Two wing panels of a 1.4 m model glider are held in line by one removable link at the centre. Each panel has a socket of 5.2 mm bore and 91 mm depth, starting 0.3 mm from the centre plane. The sockets' axes meet on that plane, and each rises 1.8° and sweeps aft 3.7° going outward. One panel keeps the link; the other must slide on and off by hand at the field. A separate 2 mm pin, parallel to the link and 91 mm further aft, keeps the panels from turning about it. At 6 g each half of the wing lifts with 22 N, 0.32 m out, so the link bends with 7.0 N·m at the centre. It may get damp from grass. One per aircraft, 500 a year.

Bending fills the whole problem, since the bore caps the diameter. A 5 mm rod has a section modulus of 12.3 mm³, so 7.0 N·m gives 570 MPa. Soft steel would take a set at that. 42CrMo4 hardened and tempered to 40 HRC bears about 1,200 MPa. A 4 mm rod would reach 1,110 MPa, with little in hand.

The rod is bent while soft, then hardened and blackened. Blackening alone holds off little rust, so the free arm is kept wiped with oil. Dihedral and sweep together make a single bend of 8.2° in a tilted plane. Its 20 mm radius reaches only 1.4 mm from the corner; inside the sockets it strays less than 0.04 mm from the axis, well within the 0.1 mm of clearance.

Each arm is 90 mm long, nearly the socket's full depth, to spread the load. Chamfers of 0.5 mm lead the ends in.

CAD program (FreeCAD, mm):

```python
"""Wing joiner."""

import math
import FreeCAD as App
import Part
from FreeCAD import Vector

PANEL = 630
ROOT_CHORD, END_CHORD = 179, 126
DIHEDRAL = 1.8
TE_RUN = 5
SPAR_AT = 23.5
JOINER_D = 5
JOINER_HALF = 90
JOINER_BEND, LEAD_IN = 20, 0.5


def sin(angle):
    return math.sin(math.radians(angle))


def cos(angle):
    return math.cos(math.radians(angle))


def tan(angle):
    return math.tan(math.radians(angle))


def chord(x):
    return ROOT_CHORD + (END_CHORD - ROOT_CHORD) * x / PANEL + TE_RUN


def station(x, percent):
    return chord(x) * (1 - percent / 100) - TE_RUN


SPAR_SWEEP = math.degrees(math.atan((station(0, SPAR_AT) - station(PANEL, SPAR_AT)) / PANEL))
SPAR_WAY = Vector(cos(SPAR_SWEEP), -sin(SPAR_SWEEP), 0)  # the panel slides along it onto the joiner


def dihedral_path(half):
    """Bent once, to the dihedral and the spar's sweep."""
    x, y, z = App.Rotation(Vector(0, 1, 0), -DIHEDRAL).multVec(SPAR_WAY) * half
    return [Vector(-x, y, z), Vector(0, 0, 0), Vector(x, y, z)]


a, b, c = dihedral_path(JOINER_HALF)
come, go = (b - a).normalize(), (c - b).normalize()
half_bend = math.degrees(come.getAngle(go)) / 2
back = JOINER_BEND * tan(half_bend)
start, end = b - come * back, b + go * back
middle = b + (go - come).normalize() * (JOINER_BEND / cos(half_bend) - JOINER_BEND)

path = Part.Wire([
    Part.LineSegment(a, start).toShape(),
    Part.Arc(start, middle, end).toShape(),
    Part.LineSegment(end, c).toShape(),
])
profile = Part.Wire([Part.makeCircle(JOINER_D / 2, a, come)])
rod = path.makePipeShell([profile], True, False)

end_edges = [e for f in rod.Faces if isinstance(f.Surface, Part.Plane) for e in f.Edges]
rod = rod.makeChamfer(LEAD_IN, end_edges)

result = rod
Part.show(result)
```
